- Links the flexible cup of a strain wave gear to the output flange of a robot joint, inside the main bearing.
- Datum: the face that meets the flange; z toward the gear.
- Flange: twelve M6 screws on an 86 circle, two 8 mm dowels on 78, midway between screws.
- Crossed roller bearing: bore 100, from z = -2 to 14. The flange locates its first 2 mm.
- Cup: boss 68 across, seated at z = 13.5; four 8 mm dowels on a 52 circle, and an M8 screw 27° to each side of every dowel. Its wider wall begins at z = 18.5.
- Centre tube: 32 outside, 28 inside, turns with the hub and carries cables.
- Torque: 840 N m when the brake drops.
- In grease. 600 a year.

840 N m has to pass through dowels. At the flange each of the two takes 840 / (2 x 0.039) = 10.8 kN, which presses 150 MPa into a hole 9 deep. At the cup it is 8.1 kN each. I want steel round them, so the hub is turned from 42CrMo4 bar, then drilled, tapped, reamed and blackened.

The 100 mm seat carries the bearing's inner ring, and a 112 shoulder behind it stops the ring at z = 14. The hub's face is ground to suit each measured bearing. The flange then bears on the hub, and the ring is only located, not crushed.

A recess of 68, 4 deep, centres the cup's boss and leaves a 13.5 mm web, enough thread for the M8 screws. The tube is pressed into a bore of 31.97 and stops on a lip that matches its own bore. The back ends at 17.5, 1 short of the cup's wall.

The model, in CadQuery:

```python
"""Large output hub. Here z starts at the housing's front face, and the face that meets the flange lies at z = 3.5: take off 3.5 for the brief's z."""

import math
import cadquery as cq

FIT = 0.04  # play of the cup's boss in its recess, added to the recess
PRESS = 0.02
TUBE_PRESS = 0.03
LEAD = 0.5  # lead-in chamfer
EDGE = 0.3
POINT = 140  # angle of a drill's point
RING_PILOT = 1.5  # the bearing ring's pilot in the housing
HUB_Z = 3.5  # where hub and output flange lie face to face

boss, boss_pcd, boss_screw = 68, 52, 8
pin, pin_length = 8, 18
roller_bore, roller_width = 100, 16
shoulder = 112
flange_pcd, flange_screw, flange_count = 86, 6, 12
seat, rear = 17, 21  # flexspline's seat, rear face
tube, tube_wall = 32, 2  # output tube: outside, wall
BOSS_PINS, BOSS_SCREW_ANGLE, FLANGE_PINS = 4, 27, 2  # a screw stands at this angle on each side of each dowel of the boss

roller_end = RING_PILOT + roller_width
tube_z = HUB_Z + 1.5
web = seat - HUB_Z

bore_r = tube / 2 - tube_wall
roller_r = roller_bore / 2
shoulder_r = shoulder / 2
boss_r = (boss + FIT) / 2
tube_r = (tube - TUBE_PRESS) / 2

# The half section of a round piece, to revolve about z.
hub = (
    cq.Workplane("XZ")
    .polyline([
        (bore_r, HUB_Z + EDGE), (bore_r + EDGE, HUB_Z),
        (roller_r - LEAD, HUB_Z), (roller_r, HUB_Z + LEAD),
        (roller_r, roller_end),
        (shoulder_r - EDGE, roller_end), (shoulder_r, roller_end + EDGE),
        (shoulder_r, rear - EDGE), (shoulder_r - EDGE, rear),
        (boss_r + LEAD, rear), (boss_r, rear - LEAD),
        (boss_r, seat),
        (tube_r + EDGE, seat), (tube_r, seat - EDGE),
        (tube_r, tube_z),
        (bore_r, tube_z),
    ])
    .close()
    .revolve(360, (0, 0, 0), (0, 1, 0))
)


def front():
    return cq.Workplane("XY", origin=(0, 0, HUB_Z))


# flange screws
hub = hub.cut(
    front().polarArray(flange_pcd / 2, 0, 360, flange_count).circle(flange_screw / 2).extrude(rear - HUB_Z)
)

# flange pins: blind reamed holes with the drill's point
ream_r = (pin - PRESS) / 2
drill_r = 7.9 / 2
depth = pin_length / 2
deep = depth + 1
pin_hole = (
    cq.Workplane("XZ")
    .polyline([
        (0, 0), (ream_r, 0), (ream_r, depth), (drill_r, depth), (drill_r, deep),
        (0, deep + drill_r / math.tan(math.radians(POINT / 2))),
    ])
    .close()
    .revolve(360, (0, 0, 0), (0, 1, 0))
    .val()
)
hub = hub.cut(
    front()
    .polarArray((flange_pcd - pin) / 2, 180 / flange_count, 360, FLANGE_PINS)
    .eachpoint(lambda place: pin_hole.moved(place), True)
)

# boss screws
for side in (-1, 1):
    hub = hub.cut(
        front()
        .polarArray(boss_pcd / 2, side * BOSS_SCREW_ANGLE, 360, BOSS_PINS)
        .circle(boss_screw / 2)
        .extrude(web)
    )

# boss pins
hub = hub.cut(front().polarArray(boss_pcd / 2, 0, 360, BOSS_PINS).circle(ream_r).extrude(web))

result = hub
```
